A fixed axle carries one ground wheel of a tracked mower between two 3 mm sheets with 20.3 mm holes. Their outer faces stand 171 mm apart, and 170.5 once they are drawn together on the wheel's spacers, which must take the clamping. From the inboard outer face, two bearings of 20 mm bore are centred at 43 and 153 mm, and a bump loads the wheel with 3.2 kN. The owner must be able to push the axle out sideways to change a wheel that has run in mud for years; 1,600 are needed a year.

To come out sideways, the axle must be one plain diameter without a shoulder. I cut it from bright C45 bar and tap both ends M12, 29 mm deep, for flanged bolts that bear on the sheets.

Its length is 169.7 mm, 0.8 less than the clamped stack. The bolts therefore squeeze sheets, spacers and bearing rings together and never bottom on the axle.

The inboard sheet takes 0.43 x 3.2 kN = 1.4 kN. The nearer bearing is 41.5 mm from it, which gives 57 N m, or about 73 MPa in a 20 mm bar. C45 carries that easily.

The bar is ground to 19.96 mm, so that it still slides through the bearings after zinc plating. Chamfers of 1 mm lead it in.

The part in FreeCAD (millimetres):

```python
"""Axle, along z and centred on z = 0. Once clamped, the inboard sheet's outer face lies at z = -85.25."""

import math

import FreeCAD as App
import Part
from FreeCAD import Vector

SIDES = (1, -1)  # the axle's two ends
HALF = 335  # from the mower's middle to the inboard sheet's face toward the wheel
WALL_T = 3
INNER = HALF - WALL_T
AXLE_D, AXLE_THREAD = 20, 12
STACK_PLAY = 0.5
AXLE_SHORT = 0.8  # shorter than the clamped stack, so that its bolts clamp the spacers
BEAM_X = 503


def tan(degrees):
    return math.tan(math.radians(degrees))


def tapped_blind(origin, direction, diameter, pitch, thread, drilled):
    """A tapped hole from origin along direction, with its drill's point."""
    core = (diameter - pitch) / 2
    hole = Part.makeCylinder(diameter / 2, thread, origin, direction)
    drill = Part.makeCylinder(core, drilled - thread, origin + direction * thread, direction)
    point = Part.makeCone(core, 0, core / tan(59), origin + direction * drilled, direction)
    return hole.fuse([drill, point])


AXLE_FIT, AXLE_TAP = AXLE_D - 0.04, (29, 35)  # g6 once it is plated; depths of thread and drill
length = BEAM_X - INNER - STACK_PLAY - AXLE_SHORT

bar = Part.makeCylinder(AXLE_FIT / 2, length, Vector(0, 0, -length / 2))
bar = bar.makeChamfer(1, [e for e in bar.Edges if isinstance(e.Curve, Part.Circle)])
for way in SIDES:
    bar = bar.cut(tapped_blind(Vector(0, 0, way * length / 2), Vector(0, 0, -way), AXLE_THREAD, 1.75, *AXLE_TAP))

result = bar
Part.show(result)
```
